- The visible top cover of a round household robot, wiped with a damp cloth; it carries no load but a hand's.
- Datum: body centre, y forward, z from the floor (mm).
- Below: a flat frame at z = 67, radius 156, with 4.2 mm holes, 3 deep, at (±67, −67) and (±95, 0). Double-sided tape is allowed.
- Above, at the front: a bumper flange with its underside at z = 71.5. It lies ahead of y = 6, outside radius 139.5, and slides back by 4; its front peg then reaches in to radius 142.5.
- Trim to be carried flush: sheets 1.0 thick, radius 142, covering all ahead of y = 52.5; a metal disc 71 x 0.5 at the centre, which may stand 0.1 proud.
- Two keys pass through, together 36 x 31 with 6 mm corners, centred at y = 98. Their hidden flange is 1.5 wider all round, with its top at z = 67.7.
- 50,000 a year.

The bumper settles the outline. Its ends slide back to y = 2, so the lid is 154.6 in radius only behind y = 0 and 142.0 ahead of it, under the flange. That clears its peg by 0.5. At 142.4 the gap would be only 0.1, and the lid's own pegs have as much play in the frame's holes, so the two could touch when the bumper is pressed home. The top lies at z = 71, which leaves 0.5 under the flange for the tape under the lid and for sliding.

It is moulded in ABS. The gate sits on the front edge, under the bumper, so no mark shows.

The skin is 3 thick at the rear and 1.85 under the trim, whose seat is 1.15 deep. The disc's seat is 0.55 deep, which leaves 2.45 of skin. Both seats have room for tape 0.15 thick under what they carry: at 1.0 and 0.4 deep, the trim would stand 0.15 proud instead of flush, and the disc 0.25 instead of 0.1. Underneath, low rings and spokes stand 1 high and rest on the frame, so the skin is supported without thick sections that would sink.

Four 4 mm pegs locate the lid while the tape takes hold. They are cored 1.8, again against sink marks. The key opening has 0.25 of play at the surface and widens to 2.1 below, which leaves the flange 0.3 under the skin: the switches are never held down.

The part in CadQuery (millimetres):

```python
"""Lid."""

import cadquery as cq

WALL = 2.0
FRAME_UNDER = 64.0
FRAME_TOP = 67.0
LID_R, LID_FRONT_R, LID_TOP, LID_EDGE = 154.6, 142.0, 71.0, 3.8
TRIM_T = 1.0
TAPE_T = 0.15  # double-sided tape under trim and disc
STRIPE_Y, STRIPE_W = 55.5, 6.0
DISC_D = 71.0
DISC_SUNK = 0.4
KEY_Y = 98.0
KEY_W = 36.0
KEY_L = 31.0
KEY_CORNER = 6.0
LID_PEGS = [(s * x, y) for x, y in ((67, -67), (95, 0)) for s in (-1, 1)]


def level(z, y=0):
    return cq.Workplane("XY", origin=(0, y, z))


def key_opening(play, start, end):
    return (
        level(start, KEY_Y)
        .rect(KEY_W + 2 * play, KEY_L + 2 * play)
        .extrude(end - start)
        .edges("|Z")
        .fillet(KEY_CORNER + play)
    )


trim_y, under = STRIPE_Y - STRIPE_W / 2, LID_TOP - TRIM_T - WALL
thickness = LID_TOP - FRAME_TOP
depth = under - FRAME_TOP

lid = level(FRAME_TOP).circle(LID_R).extrude(thickness).faces(">Z").edges().fillet(LID_EDGE)

# the bumper's flange lies here
flange = (
    level(FRAME_TOP)
    .box(340, 170, thickness, centered=(True, False, False))
    .cut(level(FRAME_TOP).circle(LID_FRONT_R).extrude(thickness))
)
lid = lid.cut(flange)

# seat of stripe and gloss segment
seat = level(LID_TOP - TRIM_T - TAPE_T, trim_y).box(
    340, 170 - trim_y, TRIM_T + TAPE_T, centered=(True, False, False)
)
lid = lid.cut(seat)
lid = lid.cut(level(LID_TOP - DISC_SUNK - TAPE_T).circle(DISC_D / 2 + 0.3).extrude(DISC_SUNK + TAPE_T))

inner_ring = level(FRAME_TOP).circle(41.6).circle(40.4).extrude(depth)
outer_ring = level(FRAME_TOP).circle(95.6).circle(94.4).extrude(depth)
spokes = level(FRAME_TOP).polarArray(105.5, 135, 270, 7).rect(129, 1.2).extrude(depth)
rear = (
    level(FRAME_TOP)
    .circle(LID_R - 3)
    .extrude(depth)
    .intersect(level(FRAME_TOP, -170).box(340, 170 - WALL, depth, centered=(True, False, False)))
)
room = (
    level(FRAME_TOP)
    .circle(LID_FRONT_R - WALL)
    .extrude(depth)
    .union(rear)
    .cut(inner_ring)
    .cut(outer_ring)
    .cut(spokes)
)
lid = lid.cut(room).cut(key_opening(2.1, FRAME_TOP, under))

lid = lid.union(level(FRAME_UNDER).pushPoints(LID_PEGS).circle(2).extrude(under - FRAME_UNDER))
lid = lid.cut(level(FRAME_UNDER).pushPoints(LID_PEGS).circle(0.9).extrude(under - FRAME_UNDER))
lid = lid.cut(key_opening(0.25, FRAME_TOP, LID_TOP))

result = lid
```
